Job: carry a motor's magnet ring on a hollow stainless spindle and pass the shaft nut's clamp force up to a bearing. 300 a year.

Measure from the nut's upper face, z 0, on the spindle axis, in mm. The spindle is ø10.004. The nut, 16 across flats, presses at z 0; the bearing's inner ring, ø12.9, waits at z 19. The magnet ring has a bore of 17, is 12 long, and is to be bonded on from below at z 0.5 to 12.5. A fixed lip with a ø16 hole surrounds the shaft from z 15.5 to 18. A 2 x 2 x 8 key stands in the spindle from z 4.5 to 12.5, its top 5.8 from the axis.

Peak torque is 0.15 N m, and the sense of rotation changes with every wafer. The hub slides on over the key from below.

The hub is squeezed between nut and bearing, so I want steel that expands much like the spindle and doesn't rust: 303, which also turns well.

The bore is 10.04, a sliding fit that leaves the clamping to the end faces. The magnet ring's seat is 16.97 across, with 0.015 mm a side for adhesive, and a 19 mm collar at z 12.5 stops the ring at its height. The collar ends at z 15, 0.5 below the fixed lip.

Above it the hub narrows to 13.5, which clears the lip by 1.25 mm and presses only on the bearing's inner ring.

The keyway is 2 wide and reaches 6 mm from the axis, 0.2 above the key. It runs the full length because it is broached, and so that the hub can slide over the key. At 0.15 N m the key carries 0.15 / 0.005 = 30 N. Seat and bore are turned in one chucking to keep the magnets' air gap even.

CAD program (CadQuery, mm):

```python
"""Rotor hub."""

import cadquery as cq

LEAD = 0.4  # lead-in chamfer of seats and spigots
BEARING_ID = 10
SHOULDER_D = 13.5
LOWER_Z = 100.5
MOTOR_BORE = 17
STATOR_Z = 92
HUB_Z, HUB_COLLAR_D, HUB_COLLAR_T = 81.5, 19, 2.5
KEY_W = 2
KEYWAY_TO = 6


def stepped(*points):
    """A turned contour from points (diameter, z) or (diameter, z, chamfer), as (radius, z) with the chamfers cut."""
    plain, out = [cq.Vector(p[0] / 2, p[1]) for p in points], []
    for k, p in enumerate(points):
        ends = [plain[k] + (plain[j] - plain[k]).normalized() * p[2] for j in (k - 1, (k + 1) % len(points))] if len(p) > 2 else [plain[k]]
        out += [(round(e.x, 4), round(e.y, 4)) for e in ends]
    return out


def turned(contour):
    return cq.Workplane("XZ").polyline(contour).close().revolve(360, (0, 0), (0, 1))


SLIP_D = BEARING_ID + 0.04
HUB_L, HUB_SEAT_L, HUB_SEAT_D = LOWER_Z - HUB_Z, STATOR_Z + 2 - HUB_Z, MOTOR_BORE - 0.03
HUB_CONTOUR = stepped((SLIP_D, 0, 0.3), (HUB_SEAT_D, 0, LEAD), (HUB_SEAT_D, HUB_SEAT_L), (HUB_COLLAR_D, HUB_SEAT_L), (HUB_COLLAR_D, HUB_SEAT_L + HUB_COLLAR_T, 0.3),
                      (SHOULDER_D, HUB_SEAT_L + HUB_COLLAR_T), (SHOULDER_D, HUB_L, 0.2), (SLIP_D, HUB_L, 0.3))

keyway = cq.Workplane("XY").box(KEYWAY_TO, KEY_W, HUB_L, centered=(False, True, False))

result = turned(HUB_CONTOUR).cut(keyway)
```
